This piece closes the underside of one half of a split tube furnace's casing and holds up that half of the heater, about 1.1 kg; two a furnace make 600 a year. It sits inside a rim 257 mm wide and 113.5 mm deep from the parting plane, with 6.5 mm corners, and leaves room for a half-round collar, 67 mm outside and 20 mm high, about the tube's axis. The heater's fibre stands on a shoulder 20 mm above the underside, where it is stepped back 3 mm from the parting plane; the casing must stay 1 mm behind that plane, its front flanges begin 35 mm up and 112 mm either side of the axis, and between them the front stays open above the shoulder. Three M4 screws with 8 mm washers are driven from below, deep inside the cap, at 120 mm either side and 60 mm back, and on the centre line 105 mm back.

Closing the bottom and carrying the heater can be done by one sheet with one bend: 1.5 mm DC01, laser cut, folded, welded to its rim and powder coated.

The folded lip stands 1 to 2.5 mm behind the parting plane, so it stays 0.5 mm clear of the fibre's step. The heater's shoulder rests on the upper edges of lip and collar, which are level. Its centre of mass lies about 39 mm behind the parting plane and the collar reaches back only 33.5 mm, so practically all the weight falls on the collar's rear, and the heater leans lightly against the inner shell behind it. The weight presses on the collar edgewise and passes through the plate to the rim.

The lip is 20 mm high across the middle 224 mm, which keeps the front open. Over the outer 16.5 mm at each end it rises to 35 mm and meets the casing's front flanges.

A 67 mm notch takes the collar and splits the lip in two. Three 9 mm holes pass the screws with their 8 mm washers, so the cap is unscrewed from below without opening anything else. The rear corners have the rim's inside radius of 6.5 mm.

CAD program (OpenSCAD, mm):

```openscad
// Cap floor. Plate of a bottom cap, whose screws are reached through it.
// Drawn upside down: z runs downward from the middle of the casing's height, and the underside is at z = 160.
// The tube's axis is x = y = 0, and the parting plane is y = 0.

$fn = 96;

SHEET = 1.5;  // casings; bends have an inside radius of one thickness
BODY_W = 260;
BODY_D = 230;
BODY_H = 320;
BODY_R = 8;  // upright corners
CAP_H = 35;
GAP = 1;  // from the parting plane to the casing; only the fibre faces meet
RETURN = 18;  // width of the casing's front flanges
SIDE = BODY_W / 2;
BACK = BODY_D / 2;
SHELL_TOP = BODY_H / 2 - CAP_H;
NOTCH_D = 64;  // round the tube
OPENING_H = 280;  // between the lips of the caps
CAP_LUG_IN = 10;
CAP_LUG_Y = 60;
CAP_ACCESS = 9;
CAP_SPOTS = [[CAP_LUG_IN - SIDE, CAP_LUG_Y], [0, BACK - CAP_LUG_IN], [SIDE - CAP_LUG_IN, CAP_LUG_Y]];
eps = 0.01;

function arc(centre, r, from, to, steps = 24) =
    [for (i = [0 : steps])
        let (a = from + (to - from) * i / steps)
        centre + r * [cos(a), sin(a)]];

// The section of the bent sheet, in y and z
module folded(top) {
    bend = [GAP + 2 * SHEET, top - 2 * SHEET];
    polygon(concat(
        [[BACK - SHEET, top]],
        arc(bend, 2 * SHEET, 90, 180),
        [[GAP, SHELL_TOP], [GAP + SHEET, SHELL_TOP]],
        arc(bend, SHEET, 180, 90),
        [[BACK - SHEET, top - SHEET]]
    ));
}

// What lies outside a rounded upright corner
module corner_cut(r, h) {
    linear_extrude(h)
        difference() {
            square(r + eps);
            circle(r);
        }
}

module cap_plate() {
    half = SIDE - SHEET;
    top = BODY_H / 2;
    notch = NOTCH_D / 2 + SHEET;
    corner = BODY_R - SHEET;

    difference() {
        rotate([90, 0, 90])
            linear_extrude(2 * half, center = true)
                folded(top);

        for (m = [0, 1])
            mirror([m, 0, 0])
                translate([half - corner, BACK - SHEET - corner, SHELL_TOP])
                    corner_cut(corner, CAP_H + eps);

        translate([RETURN - SIDE, 0, SHELL_TOP - eps])
            cube([2 * (SIDE - RETURN), BACK, OPENING_H / 2 - SHELL_TOP + eps]);

        cylinder(r = notch, h = top + eps);
    }
}

difference() {
    cap_plate();
    for (p = CAP_SPOTS)
        translate(p)
            cylinder(d = CAP_ACCESS, h = BODY_H);
}
```
